A server slide must reach rear rack posts at different depths, set by hand. This bracket joins the slide's fixed member to the rear post.

- Fixed member: 36 mm high C, ending 788 mm behind the front post's face. Its flanks lean out 30° to their widest, 5.4 mm from the back, then lean in. Its back lies 1.35 mm inside the post opening's edge and has a groove 10 mm wide and 1 mm deep. In the groove, one stop faces rearward at 318 mm and one faces forward at 725 mm; the second is bent out once this bracket is on.
- The post's outer face may be 608 to 900 mm back.
- Two pegs with 4 mm tails at ±15.9 mm from mid-height, 7.55 mm outside the post opening's edge.
- A 0.8 mm latch leaf, riveted 49 and 62 mm ahead of the post's outer face, with a 13 mm wide tip that a finger draws in.
- Load 85 N vertical; it must not slip while carried.
- 200,000 a year, within 44.45 mm of height.

Sliding without tools or loose parts suggests a sleeve that wraps the fixed member. I bend it from 1.2 mm DC01 in a progressive die and zinc plate it. Upright walls end in lips that turn in over the flanks, with 0.15 mm of play at the back and 0.25 mm at the sides.

The two stops fix where it must catch. A 7 mm wide tab runs in the groove with its edge 290 mm ahead of the flange, so it meets the front stop at 608 mm. A 5 mm tongue ends 175 mm ahead and meets the rear stop at 900 mm. The tongue's tip also presses on the groove's floor, so that friction holds the setting. A tip that only just reached the floor would let the bracket slip while carried, because the lips let the sleeve move another 0.5 mm away. So the whole tongue is bent toward the groove, and its tip, drawn free, stands 1.25 mm above the floor. With the sleeve right against its lips, 0.75 mm of spring is left. The tongue is free over 47 mm, since one 10 mm shorter would be twice as stiff; at 10.5 N/mm it presses with about 8 N. The slanting lips take 8 N each as well, and at a friction coefficient of 0.15 these 24 N hold 3.6 N, over twice the 1.6 N that the bracket weighs with its pegs and latch. If the sleeve is pushed fully home, soft DC01 may lose 0.2 mm of the bend; the hold is then 2.6 N. With the sleeve against its lips, the front tab still overlaps its stop by 0.3 mm.

The sleeve starts 291 mm ahead of the flange, so at 900 mm it still overlaps the fixed member by 179 mm. The flange is 42 mm high. A window gives the latch tip room to spring out and be drawn in. Two long embossed pads stand 0.8 mm out from the back.

CAD program (FreeCAD, mm):

```python
"""Rear bracket, drawn for a post 778 mm back.

x is height from the slide's middle, y runs rearward from the front post's face,
z runs from the fixed member's back toward the server.
"""

import FreeCAD as App
import Part
from FreeCAD import Vector
from math import copysign, cos, radians, sin, tan

MEMBER = 1.0
BRACKET = 1.2
GROOVE = 1.28
FLANK = 30
BALL_Z = 5.4
OUTER_ROW = 15.7
POSTS = 778
PLAY = 0.15  # between the sleeve's back and the fixed member's
REAR_Z = -PLAY - BRACKET
PEG_PITCH, PEG_Z = 31.75, REAR_Z - 7.55
PEG_TAIL = 4
RIVET = 3
HEAD = 4.3
LEAF_RIVETS = (49, 62)


def mirrored(half):
    return [(-a, *rest) for a, *rest in reversed(half)] + half


def u_slot(root, tip, width, gap, slit=MEMBER, r=0.4):
    """The cut round a tab that hangs at y = root."""
    end = tip + copysign(gap, tip - root)
    return mirrored([(width / 2, tip, r), (width / 2, root, r), (width / 2 + slit, root, r), (width / 2 + slit, end, r)])


def ray(start, length, angle, r=0):
    return start[0] + length * cos(radians(angle)), start[1] + length * sin(radians(angle)), r


REAR_Y, REAR_TAB_Y, TONGUE_Y = 487, 488, 603
LEAF_WINDOW = mirrored([(7.5, 2.5, 0.8), (7.5, 10, 2), (5.5, 14, 2), (5.5, 36, 0.6)])
PLATE_BEND = 0.6
REAR_WALL = OUTER_ROW + GROOVE + MEMBER + 0.25 + BRACKET / 2
REAR_KNEE = (REAR_WALL, BALL_Z + (REAR_WALL - OUTER_ROW) * tan(radians(FLANK / 2)), REAR_WALL - OUTER_ROW - BRACKET / 2)
REAR_SECTION = mirrored([(REAR_WALL, REAR_Z + BRACKET / 2, PLATE_BEND), REAR_KNEE, ray(REAR_KNEE, 2.3, 90 + FLANK)])
REAR_WALL_END = POSTS - 4
REAR_FLANGE = mirrored([(16.4, 2, 0), (16.4, -3, 0.6), (21, -3, 1), (21, -16.5, 1.5)])
FLANGE_WINDOW = mirrored([(7, -14, 1), (7, -5, 3)])
REAR_TABS = [(REAR_TAB_Y + 4, REAR_TAB_Y, 7, 2, 21),  # runs in the fixed member's groove
             (TONGUE_Y - 10, TONGUE_Y, 5, 0, 7.5)]  # the tongue's tip, which leans more than the rest
TONGUE_ROOT, TONGUE_SET = 557, 1.56  # here the whole tongue is bent up, by so many degrees: its free tip stands 1.25 above the groove's floor
REAR_CUTS = [mirrored([(2.5, TONGUE_Y, 0.6), (2.5, TONGUE_Y - 11, 0.6), (6, TONGUE_Y - 12, 0.6), (6, 556, 0.6), (7.5, 556, 0.6), (7.5, TONGUE_Y + 1.5, 1)]),
             u_slot(*REAR_TABS[0][:4], 1.4, 0.6),
             [(x, POSTS - max(y, 3), r) for x, y, r in LEAF_WINDOW]]
REAR_HOLES, REAR_HOLE = [(0, 513), (0, 682)], 4.2
PADS, PAD_L, PAD_W, PAD_H, PAD_R = [(-11, 730), (11, 730)], 38, 4.2, 0.8, 2


def outline(corners):
    """A face in the XY plane, each corner (x, y, r) rounded to its r."""
    bends = []
    for i, (x, y, r) in enumerate(corners):
        corner = Vector(x, y, 0)
        back = (Vector(*corners[i - 1][:2], 0) - corner).normalize()
        ahead = (Vector(*corners[(i + 1) % len(corners)][:2], 0) - corner).normalize()
        if r:
            half = back.getAngle(ahead) / 2
            start = corner + back * (r / tan(half))
            middle = corner + (back + ahead).normalize() * (r / sin(half) - r)
            end = corner + ahead * (r / tan(half))
            bends.append((start, middle, end))
        else:
            bends.append((corner,))
    edges = []
    for i, bend in enumerate(bends):
        edges.append(Part.LineSegment(bends[i - 1][-1], bend[0]).toShape())
        if len(bend) == 3:
            edges.append(Part.Arc(*bend).toShape())
    return Part.Face(Part.Wire(edges))


def section(corners, t):
    """The corners of a strip, t thick, bent along a centre line; r is inside the bend."""
    points = [Vector(*c[:2], 0) for c in corners]
    headings = [(b - a).normalize() for a, b in zip(points, points[1:])]
    left, right = [], []
    for i, point in enumerate(points):
        before, after = headings[max(i - 1, 0)], headings[min(i, len(headings) - 1)]
        both = before + after
        side = Vector(-both.y, both.x, 0) * (t / 2 / (1 + before.dot(after)))
        r_left = r_right = 0
        if 0 < i < len(points) - 1:
            r = corners[i][2]
            r_left, r_right = (r, r + t) if before.cross(after).z > 0 else (r + t, r)
        a, b = point + side, point - side
        left.append((a.x, a.y, r_left))
        right.append((b.x, b.y, r_right))
    return left + right[::-1]


def along(corners, y0, y1):
    """A cross-section (x, z), run along the rail."""
    face = outline(corners)
    face.Placement = App.Placement(Vector(0, y0, 0), App.Rotation(Vector(1, 0, 0), 90))
    return face.extrude(Vector(0, y1 - y0, 0))


def across(corners, width):
    """A side view (y, z), run across the rail."""
    face = outline(corners)
    face.Placement = App.Placement(Vector(-width / 2, 0, 0), App.Rotation(Vector(1, 1, 1), 120))
    return face.extrude(Vector(width, 0, 0))


def prism(corners, z0=-20, z1=20):
    return outline(corners).translated(Vector(0, 0, z0)).extrude(Vector(0, 0, z1 - z0))


def tab_view(root, tip, rise, z, t):
    way = copysign(1, tip - root)
    knee = (root + way * t, z, t / 2)
    return [(root - way * t, z), knee, ray(knee, abs(tip - knee[0]), 90 - way * (90 - rise))]


def bend_tabs(body, tabs, z, t):
    for root, tip, width, _, rise in tabs:
        flat = Part.makeBox(width, abs(tip - root), 2 * t, Vector(-width / 2, min(root, tip), z - t))
        body = body.cut(flat).fuse(across(section(tab_view(root, tip, rise, z, t), t), width))
    return body


z = REAR_Z + BRACKET / 2
pegs = [
    Part.makeCylinder(PEG_TAIL / 2 + 0.05, BRACKET, Vector(x, POSTS, PEG_Z), Vector(0, 1, 0))
    for x in (-PEG_PITCH / 2, PEG_PITCH / 2)
]
bracket = (
    across(section([(REAR_WALL_END, z), (POSTS + BRACKET / 2, z, PLATE_BEND), (POSTS + BRACKET / 2, -20)], BRACKET), 50)
    .common(along(REAR_FLANGE, REAR_WALL_END, POSTS + 5))
    .cut(along(FLANGE_WINDOW, REAR_WALL_END, POSTS + 5))
    .cut(pegs)
    .fuse(along(section(REAR_SECTION, BRACKET), REAR_Y, REAR_WALL_END))
)

# The pad's flanks slope below z = 0; the straight part above only overlaps the plate
pad_x, pad_y = PAD_W / 2 + PAD_H, PAD_L / 2 + PAD_H
pad = prism(mirrored([(pad_x, -pad_y, PAD_R + PAD_H), (pad_x, pad_y, PAD_R + PAD_H)]), -PAD_H, PAD_H / 2)
pad = pad.makeChamfer(PAD_H, [e for e in pad.Edges if e.BoundBox.ZMax < -PAD_H / 2])
for x, y in PADS:
    bracket = bracket.fuse(pad.translated(Vector(x, y, REAR_Z))).cut(pad.translated(Vector(x, y, -PLAY)))

for corners in REAR_CUTS:
    bracket = bracket.cut(prism(corners))

down = Vector(0, 0, -1)
for x, y in REAR_HOLES:
    bracket = bracket.cut(Part.makeCylinder(REAR_HOLE / 2, 2 * BRACKET, Vector(x, y, -PLAY), down))
# Rivet holes, countersunk in the top face
for y in LEAF_RIVETS:
    top = Vector(0, POSTS - y, -PLAY)
    bracket = bracket.cut(Part.makeCylinder((RIVET + 0.1) / 2, 2, top, down))
    bracket = bracket.cut(Part.makeCone(HEAD / 2, 0, HEAD / 2, top, down))
bracket = bend_tabs(bracket, REAR_TABS, z, BRACKET)

# The whole tongue, drawn free: in place the groove's floor presses it back
room = prism(mirrored([(6.5, TONGUE_ROOT, 0), (6.5, TONGUE_Y + 1, 0)]))
tongue = bracket.common(room).rotated(Vector(0, TONGUE_ROOT, REAR_Z), Vector(1, 0, 0), TONGUE_SET)
bracket = bracket.cut(room).fuse(tongue)

result = bracket.removeSplitter()
Part.show(result)
```
